Sheet-metal gear guards on a welding positioner stand on machined plates and need feet along their straight walls. Each foot sits outside a 2 mm wall and is held by an M5 button-head screw, head 9.5 mm across, in a thread 9.5 mm from the wall's outer face. A guard weighs about 5 kg and has eight feet in all; one of the two guards is turned upside down in service. Expect the welded guard to be a little out of true against the threads. 1,200 a year.

Eight feet under a 5 kg guard carry well under a kilogram each, so the part is sized by welding and by the screw. It is a flat piece of 2 mm DC01, laser-cut, 30 mm wide and 17 mm long. The 30 mm edge goes against the wall and gives a weld long enough to survive knocks.

The hole is 6.6 mm for an M5 screw, wider than usual. That gives 0.8 mm of play all round for a guard that has pulled in welding, and the 9.5 mm head overlaps the hole by 1.45 mm on each side when centred, and still by 0.65 mm on the narrow side when all the play is used up. With the hole 9.5 mm out, the head stands 4.75 mm off the wall, or 3.95 mm at the end of the play, and clears the weld. The two free corners have a 2 mm radius, so they don't catch hands.

The part in CadQuery (millimetres):

```python
"""Wide tab."""

import cadquery as cq

CLEAR = {4: 4.5, 5: 5.5, 6: 6.6, 8: 9, 10: 11, 12: 13.5}  # ISO 273, medium
SHEET_T = 2
TAB_L = 17
TAB_WIDE = 30
TAB_HOLE_AT = 9.5
TAB_R = 2

width = TAB_WIDE

result = (
    cq.Workplane("XY")
    .box(TAB_L, width, SHEET_T, centered=(False, True, False))
    .edges("|Z and >X")
    .fillet(TAB_R)
    .cut(
        cq.Workplane("XY")
        .center(TAB_HOLE_AT, 0)
        .circle(CLEAR[6] / 2)  # wide for its M5 screw, as the tab is welded on
        .extrude(SHEET_T)
    )
)
```
